- Purpose: holds one crankshaft bearing on the side plate of a pedal drive.
- Datum: the outer face of the plate, which is 5 thick with a 46 mm bore.
- Bearing: 6203, 40 outside and 12 wide, from 3 inside the datum to 9 outside it. A ring or wave washer 2 thick lies beyond it and needs a shoulder.
- Shaft: 17 across, passing outward.
- Plate threads: three M5, at 28.5 radius, 120 degrees apart.
- Sensor: on one side a 5 mm barrel passes at the same radius, 60 degrees from a screw, with a nut 8 across flats.
- Load: 1.63 kN radial at up to 62 rpm.
- The housing must come off the bearing by hand for a belt change.
- Room: 35 outside the datum.
- 300 a year.

What matters is that bearing seat and plate bore share one axis. Spigot, flange and seat are therefore turned in one chucking, from 6061 bar, which is light and cuts fast. At 1.63 kN the seat's pressure is under 4 N/mm².

The spigot is 0.04 under the plate's bore and 4 long, so it stays inside the plate. The seat has 0.02 of play, and the housing slides off for a belt change. The shoulder lies 11 outside the plate: 9 for the bearing and 2 for the ring. A 34 mm opening passes the shaft freely.

The body is 46 across, which leaves 3 mm round the bearing. On a 68 mm flange, screw heads and sensor nut at 28.5 radius clear both body and rim. A fourth hole takes the sensor; both housings have it, so they are one piece.

The model, in OpenSCAD:

```openscad
// Crank housing.

$fn = 180;

eps = 0.01;

CLEAR_M5 = 5.5;
B6203 = [17, 40, 12];  // bore, outside diameter, width
HOUSING_PLAY = 0.02;  // of an H7 housing
ARM = 30;
DRIVE_PLATE_T = 5;

bearing = B6203;
spigot = 46;
flange = 68;
thick = 5;
circle = 28.5;
gap = 2;

BEARING_X = 17;
HOUSING_TURN = 60;
INDEX_TURN = 0;
PLATE_X = ARM / 2 + DRIVE_PLATE_T;

seat = (bearing[1] + HOUSING_PLAY) / 2;  // H7 seat: the plate lifts off with its housings to change the belt
floor_z = BEARING_X + bearing[2] + gap - PLATE_X;
pilot = spigot / 2 - 0.02;

turns = [for (k = [0:2]) HOUSING_TURN + 120 * k, INDEX_TURN];

module housing_profile() {
    polygon([
        [seat + 0.5, -4], [pilot - 0.5, -4], [pilot, -3.5], [pilot, 0],
        [flange / 2, 0], [flange / 2, thick - 0.5], [flange / 2 - 0.5, thick], [spigot / 2, thick],
        [spigot / 2, floor_z + 2.5], [spigot / 2 - 0.5, floor_z + 3], [seat - 3, floor_z + 3],
        [seat - 3, floor_z], [seat, floor_z], [seat, -3.5]
    ]);
}

difference() {
    rotate_extrude() housing_profile();
    for (turn = turns)
        rotate(turn)
            translate([circle, 0, -eps])
                cylinder(d = CLEAR_M5, h = thick + 2 * eps);
}
```
